A touch screen tilts on top of a control cabinet; this is the fixed half of its hinge. Datum: pivot axis, at mid-width; z up along the cabinet's sloping face, y towards that face.

The face is at y = 11 and takes four M4 screws at x = ±56, z = -12 and -128. The moving half is a U-bracket with cheeks 140 mm apart inside. Its web's inner face lies at y = -9 and spans z = -90 to 26. At each side an M6 pivot clamps a friction washer, 14 mm across and 2 thick, between the cheeks with 2.4 kN. Its nut turns with the moving half, on a thrust washer 14 mm across and 1.5 thick against the inside of the fixed cheek.

The screen must swing back exactly 20 degrees from this position and stop firmly both ways. Its weight pulls it forward with 2.6 N m. Fingers press with 30 N, from 125 mm below the pivot to 72 mm above it. Nothing may rise beyond z = 40. 200 a year.

Two friction faces, a flat foot and two stops can all come from one bent channel. It is 2 mm galvanised steel, laser cut with two bends. The pivot holes are drilled in line afterwards, so that bending errors do not tilt the axis. It is powder coated with the rubbing faces masked, inside and outside each cheek, as paint would creep under 2.4 kN.

The channel is 136 mm wide: 140 less two washers. Its web lies on the cabinet face; the cheeks reach y = -9.

The cheeks' front edges are the stops. Low down they touch the bracket's web over 16 mm, and above this they are cut back 1 mm so that they bear only there. Near the top they slope away, and a nose 25 mm above the pivot meets the web at 20 degrees. Their 23 mm lever turns a 30 N press at 72 mm into up to 94 N.

At least 8 mm of metal surrounds the pivot's centre and backs the friction washer's 7 mm radius. Inside the cheek, though, the flat ends 7 mm behind the centre, where the bend starts (11 - 2 - 2). The thrust washer's 7 mm radius has no slack there: with a little play or a larger bend radius its rim rides up the bend. It must change to one 12 mm across, which clears the bend by 1 mm and still backs the M6 nut.

The part in FreeCAD (millimetres):

```python
"""Screen yoke. Origin: on the pivot. The front edges of its cheeks stop the bracket at both ends of the tilt."""

import FreeCAD as App
import Part
from FreeCAD import Vector

PLATE = 2  # the gauge; it is bent with an inside radius of its thickness
CLEAR = {3: 3.4, 4: 4.5, 5: 5.5, 6: 6.6, 8: 9}  # ISO 273 medium
SCREEN_GAP, SCREEN_DROP = 22, 19  # off the slope, and below the slope's foot
SHELL_Z = 137
BRACKET_H = 116
YOKE_W, YOKE_SPAN, YOKE_SCREWS, YOKE_SCREW_Z = 136, (-138, 26), (112, 116), -70  # about the pivot
PIVOT_UP = 150
PIVOT_HOLE = 6.2
TILT = 20
STOP_L = 16
PIVOT_OFF = SCREEN_GAP / 2
VESA_Z = SHELL_Z - SCREEN_DROP - PIVOT_UP


def grid(pitch, at=(0, 0)):
    """The four corners of a hole pattern."""
    return [(at[0] + i * pitch[0] / 2, at[1] + j * pitch[1] / 2) for i in (-1, 1) for j in (-1, 1)]


def block(width, front, back, radius):
    """A block as tall as the yoke, with its two upright back edges rounded."""
    box = Part.makeBox(width, back - front, high - low, Vector(-width / 2, front, low))
    edges = [e for e in box.Edges if e.BoundBox.ZLength > 1 and e.CenterOfMass.y > back - 0.01]
    return box.makeFillet(radius, edges)


low, high = YOKE_SPAN
stop, lower_stop = PLATE - PIVOT_OFF, VESA_Z - BRACKET_H / 2 + STOP_L
upper_stop = App.Rotation(Vector(1, 0, 0), -TILT).multVec(Vector(0, stop, high - 3))

yoke = block(YOKE_W, stop, PIVOT_OFF, 2 * PLATE)
yoke = yoke.cut(block(YOKE_W - 2 * PLATE, stop - 1, PIVOT_OFF - PLATE, PLATE))

outline = [(stop, lower_stop), (stop + 1, lower_stop + 2), (stop + 1, 2), (upper_stop.y, upper_stop.z - 3),
           (upper_stop.y, upper_stop.z), (upper_stop.y + 1, high), (stop, high), (stop, lower_stop)]
relief = Part.Face(Part.makePolygon([Vector(-YOKE_W, y, z) for y, z in outline]))
cuts = [relief.extrude(Vector(2 * YOKE_W, 0, 0)),
        Part.makeCylinder(PIVOT_HOLE / 2, 2 * YOKE_W, Vector(-YOKE_W, 0, 0), Vector(1, 0, 0))]
for x, z in grid(YOKE_SCREWS, (0, YOKE_SCREW_Z)):
    cuts.append(Part.makeCylinder(CLEAR[4] / 2, SCREEN_GAP, Vector(x, 0, z), Vector(0, 1, 0)))

result = yoke.cut(cuts).removeSplitter()
Part.show(result)
```
